To keep its tool level, a robot has a passive link that runs beside its ductile-iron lower arm, with pivots 1,050 mm apart to match. From the link's near face, the lower pin's lug ends at -3 mm and the upper pin's lug begins at 57, so the pins enter from opposite sides. Each pin carries a 35 x 47 x 7 seal next to its lug and then two taper roller bearings, 30 x 55 x 17. An 82 mm cap with six M5 screws on 68 mm closes the other side; its spigot and a shim fill the last 10 mm. With the arm at the back end of its travel, 40° from upright, the arm's casting comes within about 40 mm of the line between the pivots. If the arm overruns to its buffer at 45°, that shrinks to about 9 mm. The link pushes and pulls with about 4 kN in a dusty hall. One goes into each of 300 robots a year.

A straight link 74 mm wide would pass the arm with 2 or 3 mm to spare in normal travel, but in an overrun it would strike the arm before the buffer does: 9 - 37 = -28 mm. So I bow it 72 mm to the rear, which leaves about 40 mm even at the buffer. The bow costs bending: 4 kN × 72 mm = 288 N m. With two pockets on each face and a 12 mm web between them, the 74 x 40 mm section has about 30,000 mm³, which gives 10 MPa. The direct pull adds 2 to 3.

Grey iron carries that easily and grows with heat nearly as the ductile-iron arm does, so the tool stays level. The shape lies flat in the sand and needs no core.

Each eye is 54 mm thick: 10 for the seal, 34 for the bearings and 10 for shim and cap. That leaves 3 mm to the lugs. Each eye is bored from its cap's side, so the bearings drop in against a shoulder. The seal's rim is about 0.2 mm larger than its 47 mm bore, so a sharp edge would shave it as it is pressed in. A chamfer on the lug's side, 1 mm deep at 20°, therefore opens the bore to 47.7 mm; 7 mm of full bore remain for the seal.

The part in CadQuery (millimetres):

```python
"""Rear link."""

import math
import cadquery as cq

LOWER_LEN = 1050
DRAFT, STOCK, LEAD_IN = 1.5, 3, 0.8  # castings: degrees, machining stock; chamfer of bores and spigots
TOOLING_D = 5.5  # holes by which a casting is screwed to the mill's table
EYE_T = 54
EYE_R = 42
SEAL_BORE = 47
SEAL_LAND = 10
SEAL_CHAMFER = (1, 0.36)  # leads the seal into its bore at 20 degrees: depth, width
BEARING_OD = 55
CAP_CIRCLE = 68
REAR_BOW, REAR_W, REAR_T, REAR_WEB, REAR_POCKET_W, REAR_POCKETS = 72, 74, 40, 12, 46, [(72, 462), (588, 978)]
LINK_HOLE_IN, MOUTH = 105, 2  # the links' tooling holes from their eyes; depth of the cast recess where a seal's bore runs out
BOW_RADIUS = (LOWER_LEN ** 2 / 4 + REAR_BOW ** 2) / (2 * REAR_BOW)
MID = EYE_T / 2


def polar(diameter, turns):
    return [(diameter / 2 * math.cos(math.radians(a)), diameter / 2 * math.sin(math.radians(a))) for a in turns]


def ring(diameter, count, start=0):
    return polar(diameter, [start + 360 * k / count for k in range(count)])


def turned(*profile):
    """A body of revolution about Z through (diameter, z) points."""
    return cq.Workplane("XZ").polyline([(d / 2, z) for d, z in profile]).close().revolve(360, (0, 0, 0), (0, 1, 0))


def belt(z, x0, y0, r0, x1, y1, r1):
    """The outline of a band round two circles."""
    way = math.atan2(y1 - y0, x1 - x0)
    turn = math.acos((r0 - r1) / math.hypot(x1 - x0, y1 - y0))

    def first(a):
        return x0 + r0 * math.cos(a), y0 + r0 * math.sin(a)

    def second(a):
        return x1 + r1 * math.cos(a), y1 + r1 * math.sin(a)

    return (
        cq.Workplane("XY", origin=(0, 0, z))
        .moveTo(*first(way - turn))
        .lineTo(*second(way - turn))
        .threePointArc(second(way), second(way + turn))
        .lineTo(*first(way + turn))
        .threePointArc(first(way + math.pi), first(way - turn))
        .close()
    )


def bow_at(x):
    """The rear link's middle line."""
    return x, REAR_BOW - BOW_RADIUS + math.sqrt(BOW_RADIUS ** 2 - (x - LOWER_LEN / 2) ** 2)


def bow_angle(x):
    """The slope of the middle line, in radians."""
    return math.asin((LOWER_LEN / 2 - x) / BOW_RADIUS)


def bow_slot(z, x0, x1, width):
    """The outline of a slot along the middle line."""
    r, xm = width / 2, (x0 + x1) / 2

    def beside(x, across, along=0):
        px, py = bow_at(x)
        a = bow_angle(x)
        return px + along * math.cos(a) - across * math.sin(a), py + along * math.sin(a) + across * math.cos(a)

    return (
        cq.Workplane("XY", origin=(0, 0, z))
        .moveTo(*beside(x0, -r))
        .threePointArc(beside(xm, -r), beside(x1, -r))
        .threePointArc(beside(x1, 0, r), beside(x1, r))
        .threePointArc(beside(xm, r), beside(x0, r))
        .threePointArc(beside(x0, 0, -r), beside(x0, -r))
        .close()
    )


def bow_section(x, z):
    """A workplane square to the middle line, with its y along Z."""
    a = bow_angle(x)
    return cq.Workplane(cq.Plane((*bow_at(x), z), (-math.sin(a), math.cos(a), 0), (math.cos(a), math.sin(a), 0)))


def bow_pocket(z, x0, x1, width, height, draft, edge):
    """A pocket along the middle line that narrows upwards to its floor, where its edge is rounded."""
    root = width / 2
    tip = root - height * math.tan(math.radians(draft))
    turn = math.degrees(bow_angle(x0) - bow_angle(x1))
    body = (
        bow_section(x0, z)
        .polyline([(-root, 0), (root, 0), (tip, height), (-tip, height)])
        .close()
        .revolve(turn, (-BOW_RADIUS, 0, 0), (-BOW_RADIUS, -1, 0))
    )
    for x, side in ((x0, 1), (x1, -1)):
        end = (
            bow_section(x, z)
            .polyline([(0, 0), (side * root, 0), (side * tip, height), (0, height)])
            .close()
            .revolve(180, (0, 0, 0), (0, 1, 0))
        )
        body = body.union(end)
    return body.faces(">Z").edges().fillet(edge)


def parted(outline, height, edge):
    """A cast body, widest at its parting."""
    half = outline.extrude(height, taper=DRAFT).faces(">Z").edges().fillet(edge)
    return half.union(half.mirror("XY", (0, 0, MID)))


def eye_boss(x, low, high):
    """A round cast boss, widest at its parting."""
    r, slope = EYE_R + 1, math.tan(math.radians(DRAFT))
    return (
        turned(
            (0, low),
            (2 * (r - (MID - low) * slope), low),
            (2 * r, MID),
            (2 * (r - (high - MID) * slope), high),
            (0, high),
        )
        .faces("|Z").edges().fillet(2)
        .translate((x, 0, 0))
    )


def at_root(x, way):
    """Picks the edges where the eye at x meets the arm."""
    def test(edge):
        c = edge.Center()
        return (
            way * (c.x - x) > 0
            and abs(c.z - MID) < REAR_T / 2 + 0.1
            and all(math.hypot(p.x - x, p.y) < EYE_R + 1.01 for p in (edge.startPoint(), edge.endPoint()))
        )
    return test


CAP_SCREWS = ring(CAP_CIRCLE, 6, 30)
CAP_THREAD = 12
CAP_SCREW_D, CAP_PITCH = 5, 0.8

# casting
skin = parted(bow_slot(MID, 0, LOWER_LEN, REAR_W), REAR_T / 2, 4)
for x, way in ((0, 1), (LOWER_LEN, -1)):
    arm = belt(MID, x, 0, EYE_R, *bow_at(x + way * 110), REAR_W / 2 - 3)
    skin = skin.union(parted(arm, REAR_T / 2 - 0.5, 4))
for x, way, low, high in ((0, 1, 0, EYE_T + STOCK), (LOWER_LEN, -1, -STOCK, EYE_T)):
    skin = skin.union(eye_boss(x, low, high)).edges().filter(at_root(x, way)).fillet(3)

# cast wells where the seals' bores run out
well_d = SEAL_BORE + 5
well_floor_d = well_d - 2 * (MOUTH + 1) * math.tan(math.radians(10))
well = turned((0, -1), (well_d, -1), (well_floor_d, MOUTH), (0, MOUTH))
skin = skin.cut(well).cut(well.rotate((0, 0, 0), (1, 0, 0), 180).translate((LOWER_LEN, 0, EYE_T)))

# pockets on both sides of the web
for x0, x1 in REAR_POCKETS:
    pocket = bow_pocket(
        MID - REAR_T / 2 - 0.5,
        x0 + REAR_POCKET_W / 2,
        x1 - REAR_POCKET_W / 2,
        REAR_POCKET_W,
        (REAR_T - REAR_WEB) / 2 + 0.5,
        8,
        5,
    )
    skin = skin.cut(pocket).cut(pocket.mirror("XY", (0, 0, MID)))

REAR_HOLES = [bow_at(LINK_HOLE_IN), bow_at(LOWER_LEN - LINK_HOLE_IN)]

# an eye for a seal and two bearings; the seal's side is z = 0
depth, width = SEAL_CHAMFER
cap_face = 2 * EYE_R + 8
eye_seat = turned(
    (0, MOUTH),
    (SEAL_BORE + 2 * width, MOUTH),
    (SEAL_BORE, MOUTH + depth),
    (SEAL_BORE, SEAL_LAND),
    (BEARING_OD, SEAL_LAND),
    (BEARING_OD, EYE_T - LEAD_IN),
    (BEARING_OD + 2 * LEAD_IN, EYE_T),
    (cap_face, EYE_T),
    (cap_face, EYE_T + STOCK + 1),
    (0, EYE_T + STOCK + 1),
)

# blind threads for the cap's screws
core = CAP_SCREW_D - CAP_PITCH
floor = EYE_T - CAP_THREAD - 2 * CAP_PITCH
thread = turned(
    (0, EYE_T),
    (CAP_SCREW_D, EYE_T),
    (CAP_SCREW_D, EYE_T - CAP_THREAD),
    (core, EYE_T - CAP_THREAD),
    (core, floor),
    (0, floor - 0.18 * core),
)
for x, y in CAP_SCREWS:
    eye_seat = eye_seat.union(thread.translate((x, y, 0)))

tooling_holes = cq.Workplane("XY").pushPoints(REAR_HOLES).circle(TOOLING_D / 2).extrude(EYE_T)

link = (
    skin.cut(tooling_holes)
    .cut(eye_seat)
    .cut(eye_seat.rotate((0, 0, 0), (1, 0, 0), 180).translate((LOWER_LEN, 0, EYE_T)))
)

result = link
```
